This is the left side wall of a cart's cabinet. Mains units stand behind it, so no opening may remain that a finger can enter. Positions are (y, z) in mm from the cart's middle and the floor, front negative; for the brackets and the grommets z is measured up the leaning side, not plumb.

- It meets the middle covers at 171 from the centre line, along this outline: (-303, 876, R88), (95, 950, R120), (266, 882, R25), (266, 270, R25), (160, 220, R90), (-255, 280, R50), (-303, 328, R70).
- Four M4 brackets at y = -190 and 212, z = 384 and 744, lie in a plane that leans out 3.5 degrees, 253 out at z = 800.
- Two M4 tabs: (-188, 308), (-208, 875).
- Handle sleeves, 18 in diameter, pass at (-205, 853) and (125, 912), and must not load the wall.
- Trim grommets for 12 mm holes: (-187, 690), (-191, 450), (220, 690), (212, 450).

100 a year; wiped with disinfectant.

The wall is one deep shell, vacuum formed from ABS and 3.2 mm thick. At 100 a year a forming tool is affordable.

Its shape follows the interfaces. A short rim starts 0.6 mm from the middle covers, slopes lead outward from it, and a flat side rests on the four brackets at their 3.5 degree lean. The shell is about 88 mm deep and open only toward the cabinet, so it draws off the tool in one direction. The rim tapers by 0.05 mm per mm, or 2.9 degrees, for release.

All openings are drilled after forming, and with the trim on, each is closed to 1 mm or less by its fitting:
- 5 mm for the bracket screws and 4.5 mm for the two on the slopes;
- 12 mm for the grommets, whose 8 mm bores are filled by the trim's studs; with the trim pulled off they stand open, but are too narrow for the 12 mm test finger to pass;
- 20 mm for the handle sleeves, which leaves 1 mm all round, so a pull on the handle passes the plastic by.

CAD program (CadQuery, mm):

```python
"""Left surround."""

import math
import cadquery as cq

POST_YS = (-190, 212)
BRACKET_UP = 32
BRACKET_ZS = {"Upper": 722, "Lower": 362}
FRONT_Y, REAR_Y = -303, 266
RIM = [(FRONT_Y, 876, 88), (95, 950, 120), (REAR_Y, 882, 25), (REAR_Y, 270, 25), (160, 220, 90), (-255, 280, 50), (FRONT_Y, 328, 70)]
PANEL = [(-204, 792, 48), (134, 854, 120), (245, 856, 20), (226, 278, 20), (105, 279, 120), (-193, 338, 22), (-211, 356, 26)]
MIDDLE_X, SEAM = 171, 0.6  # half the width of the blue middle
RIM_X, RIM_DRAFT, CREASE_R = 184, 0.05, 7  # where the surround's rim turns into its slopes
SIDE_X, SIDE_Z, LEAN = 256, 800, 3.5  # the surround's flat side leans out, through this point
COVER_WALL = 3.2
STUDS = [(-187, 690), (-191, 450), (220, 690), (212, 450)]
SIDE_SCREW_AT, SHOULDER_SCREW_AT = (-188, 308), (-208, 875)
HANDLE_BOLTS = [(-205, 853), (125, 912)]
HANDLE_X = 232
SPACER_D = 18
RIGHT = (1, 0, 0)
LEFT = (-1, 0, 0)
BACK = (0, 1, 0)
CLEAR = {3: 3.4, 4: 4.5, 5: 5.5, 6: 6.6, 8: 9}


def outline(plane, corners):
    """A closed outline on the plane from (u, v, radius) corners."""
    points = [cq.Vector(u, v, 0) for u, v, r in corners]
    wire = cq.Workplane(plane)
    for k, point in enumerate(points):
        r = corners[k][2]
        a, b = (points[k - 1] - point).normalized(), (points[(k + 1) % len(points)] - point).normalized()
        half = a.getAngle(b) / 2
        start, end = point + a * (r / math.tan(half)), point + b * (r / math.tan(half))
        middle = point + (a + b).normalized() * (r / math.sin(half) - r)
        wire = wire.lineTo(start.x, start.y) if k else wire.moveTo(start.x, start.y)
        wire = wire.threePointArc((middle.x, middle.y), (end.x, end.y))
    return wire.close().val()


def inset(corners, by):
    """The clockwise outline moved inward: by one distance, or by a pair (side before, side after) at each corner."""
    n = len(corners)
    by = by if isinstance(by, list) else [(by, by)] * n
    points = [cq.Vector(u, v, 0) for u, v, r in corners]
    ways = [(points[(i + 1) % n] - points[i]).normalized() for i in range(n)]
    moved = []
    for i, (u, v, r) in enumerate(corners):
        a, b = ways[i - 1], ways[i]
        before, after = by[i]
        shift = (b * before - a * after) * (1 / (a.y * b.x - a.x * b.y))
        moved.append((u + shift.x, v + shift.y, max(r - (before + after) / 2, 0)))
    return moved


def leaning(x, lean):
    return cq.Plane((x, 0, 0), BACK, (math.cos(math.radians(lean)), 0, -math.sin(math.radians(lean))))


def side_plane():
    """The leaning side of the right surround; its own axes run along y and upward."""
    return leaning(SIDE_X - SIDE_Z * math.tan(math.radians(LEAN)), LEAN)


def on_side(y, z):
    return side_plane().toWorldCoords((y, z, 0))


def slope_plane(k, at=0.5):
    """The surround's slope that follows corner k of the outlines; its origin lies on the rim, x runs along the rim, z points out."""
    n = (k + 1) % len(RIM)
    a, b = cq.Vector(RIM_X, *RIM[k][:2]), cq.Vector(RIM_X, *RIM[n][:2])
    c, d = on_side(*PANEL[k][:2]), on_side(*PANEL[n][:2])
    rim, edge = a + (b - a) * at, c + (d - c) * at
    return cq.Plane(rim, (b - a).normalized(), (edge - rim).cross(b - a).normalized())


def side_body(wall=0.0, past=0.0):
    """The right surround as a solid: rim, slopes and leaning side. With wall, the room inside; past takes it beyond the seam."""
    def creep(k, at):
        """How far the inside's crease lies within the flat side's edge."""
        a, b = (on_side(*PANEL[i % len(PANEL)][:2]) for i in (k, k + 1))
        normal = slope_plane(k, at).yDir.cross(a - b).normalized()
        return wall * math.tan(math.acos(abs(normal.dot(side_plane().zDir))) / 2)

    def thick(k, at):
        """How far the inside's crease lies within the rim."""
        steep = slope_plane(k, at).zDir.x
        return wall * (1.06 - 0.56 * steep) / math.sqrt(1 - steep ** 2) + (crease_x - MIDDLE_X - SEAM) * RIM_DRAFT

    def between(a, b, share):
        return a + (b - a) * share if isinstance(a, (int, float)) else [between(p, q, share) for p, q in zip(a, b)]

    # Rows: x at the floor, lean, outline.
    crease_x, face_x, blend = RIM_X - 0.56 * wall, side_plane().origin.x - wall / math.cos(math.radians(LEAN)), 1 - wall / CREASE_R
    edge = inset(PANEL, [(creep(k - 1, 1), creep(k, 0)) for k in range(len(PANEL))])
    seam, wall_end = ([x, 0, inset(RIM, wall + (x - MIDDLE_X - SEAM) * RIM_DRAFT)] for x in (MIDDLE_X + SEAM - past, crease_x - 3.5 * blend))
    crease = [crease_x, 0, inset(RIM, [(thick(k - 1, 0.9), thick(k, 0.1)) for k in range(len(RIM))])]
    edge = [(y, z + wall * math.sin(math.radians(LEAN)), r) for y, z, r in edge]
    corner, flat = [face_x, LEAN, edge], [face_x, LEAN, inset(edge, 2.5 * blend)]
    low, high = between(crease, corner, 0.03 * blend), between(corner, crease, 0.025 * blend)
    rows = [seam, wall_end, between(crease, between(wall_end, low, 0.5), 0.5), *(between(low, high, k / 6) for k in range(7)), between(corner, between(high, flat, 0.5), 0.5), flat]
    return cq.Solid.makeLoft([outline(leaning(x, lean), corners) for x, lean, corners in rows], True)


def side_screw(body, at):
    """The point and outward direction of a screw in the surround's slopes."""
    start = cq.Vector(0, *at)
    line = cq.Edge.makeLine(start, start + cq.Vector(*RIGHT) * 400)
    point = max((v.Center() for v in line.intersect(body).Vertices()), key=lambda q: q.x)
    slope = body.facesIntersectedByLine(start.toTuple(), RIGHT)[-1]
    return point, slope.normalAt(point)


def bracket_screws():
    return [(y, z + BRACKET_UP - 10) for z in BRACKET_ZS.values() for y in POST_YS]


def bore(at, into, d, depth):
    """The cutter of a hole from at, along into."""
    return cq.Solid.makeCylinder(d / 2, depth + 1.5, at - into, into)


def surround_holes(body):
    inward, left = side_plane().zDir * -1, cq.Vector(*LEFT)
    slope_screws = [side_screw(body, at) for at in (SIDE_SCREW_AT, SHOULDER_SCREW_AT)]
    return [*(bore(on_side(*at), inward, 5, COVER_WALL) for at in bracket_screws()),
            *(bore(on_side(*at), inward, 12, COVER_WALL) for at in STUDS),
            *(bore(cq.Vector(HANDLE_X, *at), left, SPACER_D + 2, HANDLE_X - RIM_X) for at in HANDLE_BOLTS),
            *(bore(point, normal * -1, CLEAR[4], COVER_WALL + 0.5) for point, normal in slope_screws)]


def plain_surround():
    """The cabinet's closed, screwed side wall; the blue panel on it is only trim."""
    body = side_body()
    return (
        cq.Workplane(obj=body)
        .cut(cq.Workplane(obj=side_body(COVER_WALL, 2)))
        .cut(cq.Workplane(obj=cq.Compound.makeCompound(surround_holes(body))))
    )


result = plain_surround().mirror("YZ")
```
